We need the base of a suction-driven pool cleaner, 60,000 a year. It joins a soft floor disc to the valve body and carries the hood. Datum: floor z = 0, disc axis x = y = 0.

- Disc: hole 120, 2.5 thick, underside at z = 14.2. It must turn freely and go on by hand.
- Sole pad: its soft lip, 59.7 in inner radius, fills z = 11.45 to 13.7. Below it is a recess of radius 64.55 down to z = 9.
- Valve body: inlet centre (27, 0, 56.6), axis rising 40° toward +x, 48 wide, flaring 1° a side. A spine 2.2 wide and 4 high runs along the middle of each side, from 15 past the inlet face. A wedge 41 wide passes through the inlet, and a 41.3 × 75.7 plate clicks into the foot in front of it, with ears and barbs 3.1 apart.
- Collar: lips 27.3 either side of centre, from 19.5 past the inlet face. Beside each lip a key 5.8 wide lies 25.5 to 27.4 from centre and 15 below the valve axis, from 21 past that face.
- Hood: ledges at z = 62, bending down to 60.8 at x = 33.5, where they are notched out to y = ±52.6; nose resting at z = 19.7, its lugs at x = −61, y = ±9.1, tops at z = 32.7.

About 1,400 mm² of water must enter from the sides above the disc. Kicks of 57 N come along the valve axis, up to ten a second, in chlorinated water and sun.

The foot has to be a bearing, a duct and a mount at once, so I mould it in ASA, which stands sun and takes solvent cement. Slides form the groove and side ports.

The disc turns on a 119 mm journal. Above it is a 132 mm flange. Below is a 129 mm flange, small enough for the 120 mm hole to stretch over by 7.5%, and rigid enough to carry disc and pad when the cleaner is lifted.

A dome about 3 mm thick leads from the round neck to a flat face square to the valve. The mouth is 41.6 × 76 mm, so the wedge passes and the plate fits, and the mouth's 3 mm edge goes between the plate's ears and barbs. Two ports of 40 × 18 mm let in the side water.

Two cheeks, about 3 mm thick, reach 25 mm past the mouth. They give the cement a long joint in shear against the kicks, and their outer faces centre the collar's lips. Notches in them let in the valve's spines and the collar's keys.

Two posts carry the hood at z = 60.8, where its ledges bend down, and pegs on them enter its notches. Two barbed hooks catch the nose lugs.

The part in FreeCAD (millimetres):

```python
"""Foot."""

import math

import FreeCAD as App
import Part
from FreeCAD import Vector

SLOPE, DRIVE_OFFSET = 40, 26
LEAN = App.Placement(Vector(0, 0, 0), App.Rotation(Vector(0, 1, 0), -SLOPE)) * App.Placement(Vector(0, 0, DRIVE_OFFSET), App.Rotation())
WALL = 2.5
DRAFT = 1
FAR = 400
BORE_DRAFT = 0.6
DISC_HOLE_R, DISC_HUB_Z, DISC_T, DISC_PLAY = 60, 14.2, 2.5, 0.5
PAD_SOLE = 9
FOOT_R, FOOT_BORE_R, FOOT_BEAD_R, FOOT_BEAD_TOP = DISC_HOLE_R - DISC_PLAY, 56, 64.5, 11.4
FLANGE_R, FLANGE_Z = 66, DISC_HUB_Z + DISC_T + DISC_PLAY
FLANGE_TOP = FLANGE_Z + WALL
PLATE_X, PLATE_T, PLATE_H, PLATE_W, PLATE_CORNER = 57, 3, 84, 56, 8
MOUTH_W = 41.6
CHEEK_T, CHEEK_TOP, CHEEK_Z, CEMENT_GAP = 3, 82, (-24, 16), 0.05
SIDE_PORT_X, SIDE_PORT_Y, SIDE_PORT_Z, SIDE_PORT_L, SIDE_PORT_H = 6, 30, 32, 40, 18  # they take the water from the sides, and keep the disc from sucking fast
HOOK_X, HOOK_Y, HOOK_L, HOOK_T, HOOK_H, HOOK_BARB = -61, 9, 6, 1.8, 13, 0.8
POST_X, POST_T, POST_Y, PEG_Y, PEG_TOP = 33.5, 2.4, 55.5, (47.5, 52.5), 66
APEX_X = 137
CHAMBER_H, CHAMBER_W, BODY_WALL = 76, 42, 3
BODY_Y = CHAMBER_W / 2 + BODY_WALL
SPINE_X = 72
SPINE_T = 2.2
COWL_WAIST = -15
SKIRT_FLOOR = FLANGE_TOP
LEDGE_Z = 62
SKIRT_ARCH = [(-150, SKIRT_FLOOR), (-56, SKIRT_FLOOR), (-31, 42), (-2, LEDGE_Z), (32, LEDGE_Z), (57, 46), (112, -12)]


def slope(angle):
    return math.tan(math.radians(angle))


def outline(*parts):
    """A closed wire of points joined with lines; a list of three among them is an arc."""
    edges, runs = [], [p if isinstance(p, list) else [p] for p in parts]
    for run, following in zip(runs, runs[1:] + runs[:1]):
        if len(run) > 1:
            edges.append(Part.Arc(*run).toShape())
        if (run[-1] - following[0]).Length > 1e-6:
            edges.append(Part.makeLine(run[-1], following[0]))
    return Part.Wire(edges)


def prism(parts, direction):
    return Part.Face(outline(*parts)).extrude(direction)


def side_prism(parts):
    """An outline drawn in the plane y = 0, run through along y."""
    return prism(parts, Vector(0, FAR, 0)).translated(Vector(0, -FAR / 2, 0))


def box(x0, x1, y0, y1, z0, z1):
    return Part.makeBox(x1 - x0, y1 - y0, z1 - z0, Vector(x0, y0, z0))


def tapered_block(x, y, z, length, width, height, draft):
    """A block centred on (x, y) that stands on z and narrows upward."""
    def section(inset, level):
        a, b = length / 2 - inset, width / 2 - inset
        return outline(Vector(x - a, y - b, level), Vector(x + a, y - b, level), Vector(x + a, y + b, level), Vector(x - a, y + b, level))

    return Part.makeLoft([section(0, z), section(height * slope(draft), z + height)], True, True)


def both_sides(shape):
    return [shape, shape.mirror(Vector(0, 0, 0), Vector(0, 1, 0))]


def leaned(shape):
    """Moved from the valve's frame, which has x along the valve axis."""
    return shape.transformed(LEAN.toMatrix())


def foot_dome(inset):
    """From the round neck to the flat face, which is square to the valve axis."""
    r, w, h, c = FOOT_R - inset * (FOOT_R - FOOT_BORE_R) / PLATE_T, PLATE_W / 2 - inset, PLATE_H / 2 - inset, PLATE_CORNER - inset

    def on_plate(y, z):
        return LEAN.multVec(Vector(PLATE_X - inset, y, z))

    def on_neck(a):
        return Vector(r * math.cos(math.radians(a)), r * math.sin(math.radians(a)), FLANGE_TOP)

    k = c * (1 - math.sqrt(0.5))
    half = [(w - c, -h, 20), (w - k, k - h, 27), (w, c - h, 34), (w, h - c, 115), (w - k, h - k, 135), (w - c, h, 155)]
    ring = half + [(-y, z, 360 - a) for y, z, a in half[::-1]]
    plate, neck = [], []
    for i in range(0, 12, 3):
        a, b, d, e = [ring[(i + j) % 12] for j in range(4)]
        plate.append([on_plate(p[0], p[1]) for p in (a, b, d)])
        end = e[2] + 360 * (i == 9)
        neck.append([on_neck(t) for t in (a[2], b[2], d[2])])
        neck.append([on_neck(t) for t in (d[2], (d[2] + end) / 2, end)])
    return Part.makeLoft([outline(*neck), outline(*plate)], True, True)


def between_cheeks(swell):
    """The taper in which the valve body is cemented, wider by swell on each side."""
    def y(x):
        return BODY_Y + swell + (x - PLATE_X) * slope(DRAFT)

    return prism([Vector(40, -y(40), -100), Vector(110, -y(110), -100), Vector(110, y(110), -100), Vector(40, y(40), -100)], Vector(0, 0, 200))


def side_ports():
    corner, length = 4, 80

    def section(y, swell):
        arcs = []
        for i, (sx, sz) in enumerate([(1, 1), (-1, 1), (-1, -1), (1, -1)]):
            centre = Vector(SIDE_PORT_X + sx * (SIDE_PORT_L / 2 - corner), y, SIDE_PORT_Z + sz * (SIDE_PORT_H / 2 - corner))
            angles = [math.radians(90 * i + a) for a in (0, 45, 90)]
            arcs.append([centre + Vector(math.cos(a), 0, math.sin(a)) * (corner + swell) for a in angles])
        return outline(*arcs)

    return both_sides(Part.makeLoft([section(SIDE_PORT_Y, 0), section(SIDE_PORT_Y + length, length * slope(2))], True, True))


def cheek_windows():
    """Notches for the valve body's spines and the collar's keys."""
    spine = box(SPINE_X - 0.5, CHEEK_TOP + 1, BODY_Y - 1, 120, -SPINE_T / 2 - 0.1, SPINE_T / 2 + 0.1)
    notch = box(CHEEK_TOP - 4.2, CHEEK_TOP + 1, BODY_Y - 1, 120, COWL_WAIST - 3.1, COWL_WAIST + 3.1)
    return [leaned(window) for window in both_sides(spine) + both_sides(notch)]


def foot_mouth():
    """Large enough for the wedge and the plate; its lower edge is plumb."""
    depth, z = PLATE_T + 0.5, CHAMBER_H / 2

    def section(x, y, low):
        return outline(Vector(x, -y, low), Vector(x, y, low), Vector(x, y, z), Vector(x, -y, z))

    return leaned(Part.makeLoft([section(PLATE_X - depth, MOUTH_W / 2 + depth * slope(2), -z - depth / slope(SLOPE - 1)), section(PLATE_X, MOUTH_W / 2, -z)], True, True))


def hood_posts():
    """The hood's ledges rest on their shoulders, and their pegs keep it from sliding."""
    lean = (PEG_TOP - FLANGE_TOP) * slope(BORE_DRAFT)
    blade = tapered_block(POST_X, POST_Y / 2, FLANGE_TOP - 1, POST_T + 2 * lean, POST_Y + 2 * lean, PEG_TOP - FLANGE_TOP + 1, BORE_DRAFT)
    (inner, outer), root = PEG_Y, BODY_Y + 2

    def front(*points):
        return prism([Vector(0, y, z) for y, z in points], Vector(2 * POST_X, 0, 0))

    buttress = front((root, 0), (POST_Y + 1, 0), (POST_Y + 1, LEDGE_Z), (inner, LEDGE_Z), (root, LEDGE_Z - 12)).cut(over_arch().translated(Vector(0, 0, -0.05)))
    peg = front((inner - 0.2, LEDGE_Z - 6), (outer, LEDGE_Z - 6), (outer - 0.1, PEG_TOP - 1), (outer - 1, PEG_TOP), (inner, PEG_TOP))
    post = blade.common(buttress.fuse(peg).removeSplitter()).removeSplitter()
    return both_sides(post.Solids[0])


def narrowing(width):
    """Between two side walls that are width apart at x = APEX_X and open toward the mouth."""
    def y(x):
        return width / 2 + (APEX_X - x) * slope(DRAFT)

    return prism([Vector(0, -y(0), -100), Vector(160, -y(160), -100), Vector(160, y(160), -100), Vector(0, y(0), -100)], Vector(0, 0, 200))


def over_arch():
    radius = 14
    points = [Vector(x, 0, z) for x, z in SKIRT_ARCH]
    parts = [points[0]]
    for before, corner, after in zip(points, points[1:], points[2:]):
        u, v = (before - corner).normalize(), (after - corner).normalize()
        half = u.getAngle(v) / 2
        reach = radius / math.tan(half)
        middle = (u + v).normalize() * (radius / math.sin(half) - radius)
        parts.append([corner + u * reach, corner + middle, corner + v * reach])
    parts += [points[-1], Vector(points[-1].x, 0, 150), Vector(points[0].x, 0, 150)]
    return side_prism(parts)


cheek = [Vector(CHEEK_TOP, 0, CHEEK_Z[0]), Vector(CHEEK_TOP, 0, CHEEK_Z[1]), Vector(PLATE_X - 1, 0, CHEEK_Z[1] + 10), Vector(PLATE_X - 1, 0, CHEEK_Z[0] - 6)]
cheeks = leaned(side_prism(cheek).common(narrowing(2 * (BODY_Y + CHEEK_T) - 1.8)).cut(between_cheeks(CEMENT_GAP)))

# for the hood's nose
catch_z, hook_y = FLANGE_TOP + HOOK_H + 0.1, HOOK_Y - HOOK_T
hook_profile = [(hook_y - 0.3, FLANGE_TOP - 1), (HOOK_Y + 0.1, FLANGE_TOP - 1), (HOOK_Y, catch_z), (HOOK_Y + HOOK_BARB + 0.1, catch_z), (HOOK_Y - 0.6, catch_z + 4), (hook_y, catch_z + 4)]
hook = prism([Vector(HOOK_X - HOOK_L, y, z) for y, z in hook_profile], Vector(2 * HOOK_L, 0, 0))
hook = hook.common(tapered_block(HOOK_X, 0, FLANGE_TOP - 1, HOOK_L, 4 * HOOK_Y, 2 * HOOK_H, DRAFT))
hooks = both_sides(hook.Solids[0])

# neck: lower flange, journal for the pad's lip and the disc, upper flange
neck_profile = [(FOOT_BORE_R + 0.2, PAD_SOLE), (FOOT_BEAD_R - 1, PAD_SOLE), (FOOT_BEAD_R, PAD_SOLE + 1), (FOOT_BEAD_R, FOOT_BEAD_TOP - 0.15), (FOOT_R, FOOT_BEAD_TOP),
                (FOOT_R, FLANGE_Z), (FLANGE_R, FLANGE_Z + 0.2), (FLANGE_R, FLANGE_TOP), (FOOT_BORE_R, FLANGE_TOP)]
foot = Part.Face(outline(*[Vector(x, 0, z) for x, z in neck_profile])).revolve(Vector(0, 0, 0), Vector(0, 0, 1), 360)
foot = foot.fuse([foot_dome(0)] + hood_posts()).removeSplitter()
foot = foot.cut([foot_dome(PLATE_T), Part.makeCylinder(FOOT_BORE_R, FLANGE_TOP), foot_mouth()]).removeSplitter()
foot = foot.fuse(cheeks.Solids).removeSplitter()
foot = foot.cut(side_ports() + cheek_windows()).removeSplitter()
foot = foot.fuse(hooks).removeSplitter()

result = foot
Part.show(result)
```
